Needed: 600 trim rings a year to hide the edge of a robot's top plate and the sensors hung beneath it. Heights are from the floor, radii from the robot's axis, y to the rear. The plate has a radius of 240 mm and its top at 287 mm. White shells of 245 mm outside radius stand above, with their lower edge at 291. Their eight lugs, with undersides at 290, at radius 230 and at 55, 100, 113, 135, 225, 247, 260 and 305 degrees from the front, press the ring onto the plate with M3 screws. Frame profiles rise from the plate within x = ±70, from y = -221 to 223, and other fittings reach radius 217. A lidar looks out below, so nothing may hang lower than 262 mm. The ring is seen from all sides and wiped daily.

The ring needs a flat flange to be clamped and a skirt to hide things. Both come in one piece from 3 mm ABS sheet, thermoformed and opened on the router.

The flange fills the space between plate and lugs, with its top at 290 mm. The skirt falls 24 mm to 266, 4 mm above the lidar's limit. It widens from radius 248 to 253 on the way, a draft of about 12 degrees, so the part leaves its form easily and stands clear of the plate's edge.

The opening has a radius of 220 mm, with a notch front and rear that clears the profiles by 3 mm. About 12 mm of flange remains at the notches' corners, enough because the ring carries no load there. The eight holes are 4.5 mm for M3 screws, which leaves play for the ring to settle. Silver paint gives the colour.

CAD program (CadQuery, mm):

```python
"""Band. Its top is drawn at z = 0, which lies 290 mm above the floor."""

import math
import cadquery as cq

WALL = 3  # all formed covers
CLEAR = {3: 3.4, 4: 4.5, 5: 5.5, 6: 6.6, 8: 9, 10: 11}  # clearance holes, ISO 273 medium
LUG_STEP = 4
LUG_REACH = 12
BAND_Z, BAND_TOP, BAND_FOOT_R, BAND_TOP_R, BAND_EDGE_R, BAND_OPEN_R = 266, 290, 253, 248, 4.5, 220
TIER_R = 245
COLUMN_LEAN = 0.7  # degrees that the front shell leans forward, about the height CONTROL_Z; this sets its six lugs 0.27 mm to the rear
TIER_LUGS = {"front": (-113, -100, -55, 55, 100, 113), "rear": (135, 225)}
CONTROL_Z = 316
FRONT_Y = -178
REAR_Y = 200
BEAM_W = 20
BEAM_L = 40
SLOT_X = 60
FRONT_BEAM_Y, REAR_BEAM_Y = FRONT_Y - WALL - BEAM_L / 2, REAR_Y + WALL + BEAM_W / 2
FRAME_W = 2 * SLOT_X + BEAM_W
FRAME_FRONT = FRONT_BEAM_Y - BEAM_L / 2


def tan(degrees):
    return math.tan(math.radians(degrees))


def dish(foot_r, top_r, height, edge_r, inset):
    """A flat-topped cone with its top at z = 0, or its parallel that lies inset further in."""
    slope = (foot_r - top_r) / height
    shift = inset * math.hypot(1, slope)
    return (
        cq.Workplane("XZ")
        .polyline([(0, -height), (foot_r - shift, -height), (top_r + slope * inset - shift, -inset), (0, -inset)])
        .close()
        .revolve(360, (0, 0, 0), (0, 1, 0))
        .edges(">Z")
        .fillet(edge_r - inset)
    )


def band_body(inset=0):
    return dish(BAND_FOOT_R, BAND_TOP_R, BAND_TOP - BAND_Z, BAND_EDGE_R, inset)


def lug_place(bearing, z, leaning):
    """Where a lug stands, in x and y, that is bonded inside the front (leaning) or the rear shell."""
    r, angle = TIER_R - WALL - LUG_REACH, math.radians(bearing)
    return r * math.sin(angle), leaning * (CONTROL_Z - z - LUG_STEP) * tan(COLUMN_LEAN) - r * math.cos(angle)


TIER_SCREWS = [lug_place(bearing, BAND_TOP, half == "front") for half, bearings in TIER_LUGS.items() for bearing in bearings]

band = band_body().cut(band_body(WALL))

# its flange lies on the top plate and clears the frames
opening = cq.Workplane("XY").circle(BAND_OPEN_R).extrude(-WALL)
frames = (
    cq.Workplane("XY")
    .center(0, (FRAME_FRONT + REAR_BEAM_Y + BEAM_W / 2) / 2)
    .rect(FRAME_W + 6, REAR_BEAM_Y + BEAM_W / 2 - FRAME_FRONT + 6)
    .extrude(-WALL)
    .edges("|Z")
    .fillet(6)
)
screws = cq.Workplane("XY").pushPoints(TIER_SCREWS).circle(CLEAR[4] / 2).extrude(-WALL)

result = band.cut(opening).cut(frames).cut(screws)
```
